Emergency stop buttons sit in the side walls of a vehicle that drives through narrow gates. Design what holds one in its wall, with no more than 12 mm of the button standing out.

The button's head is 37 across and its top is 24 above the panel it is mounted on. It is pressed with a palm and pulled with the fingers to reset. Its barrel needs a 22.3 hole and a panel thin enough for its nut, up to 6 mm, and reaches 42 behind the panel's face. All of it must end within 70 of the wall's outer face.

The wall is 1.5 mm painted steel sheet. You choose the hole in it, up to 90 across. No joint should show. Reckon with a blow of 500 N on the button. 400 a year.

A cone-shaped cup solves both needs: 16 deep, it leaves 8.5 mm of the button proud, and it opens from 50 across at the floor to 72 at the wall, so fingers get 17 mm round the head to pull it. With the barrel, it ends 57.5 behind the wall.

I turn it from S235 bar, because it must weld to the sheet and take the same paint. The floor is 2.5 thick, with the 22.3 hole.

The rim is 74 across and as thick as the sheet, and fills the hole in it, which is cut 74.3 across so that the rim goes in freely. Behind it a flange 84 across and 2 thick lies against the sheet's back and sets the depth. The cup is welded all round, dressed flush and coated with the wall, so the joint disappears. A 500 N blow puts 500 / (π × 74 × 1.5) = 1.4 MPa of shear on that weld.

ISO 13850 asks for yellow behind the red head, and the cup has the wall's white paint. So a disc of yellow polycarbonate, 49 across and 0.5 thick with a 22.3 hole, goes on the floor under the button's collar, where the button's nut clamps it. It shows 6 mm wide all round the head. It lifts the button from 8 to 8.5 mm proud, still within the 12, and gives the nut 3 mm to clamp, of the 6 it can take.

The model, in CadQuery:

```python
"""Stop cup."""

import cadquery as cq

SKIN_T = 1.5
PANEL_HOLE = 22.3
CUP_D, CUP_FLOOR_D, CUP_DEPTH, CUP_T = 72, 50, 16, 2.5  # a loose yellow disc, 49 x 0.5, lies on the floor under the button

r, floor, back = CUP_D / 2, CUP_FLOOR_D / 2, -CUP_DEPTH - CUP_T

cup = (
    cq.Workplane("XZ")
    .polyline([
        (PANEL_HOLE / 2, back),
        (floor + 2, back),
        (r, -SKIN_T - 2),
        (r + 6, -SKIN_T - 2),
        (r + 6, -SKIN_T),
        (r + 1, -SKIN_T),
        (r + 1, 0),
        (r, 0),
        (floor, -CUP_DEPTH),
        (PANEL_HOLE / 2, -CUP_DEPTH),
    ])
    .close()
    .revolve(360, (0, 0, 0), (0, 1, 0))
)

result = cup
```
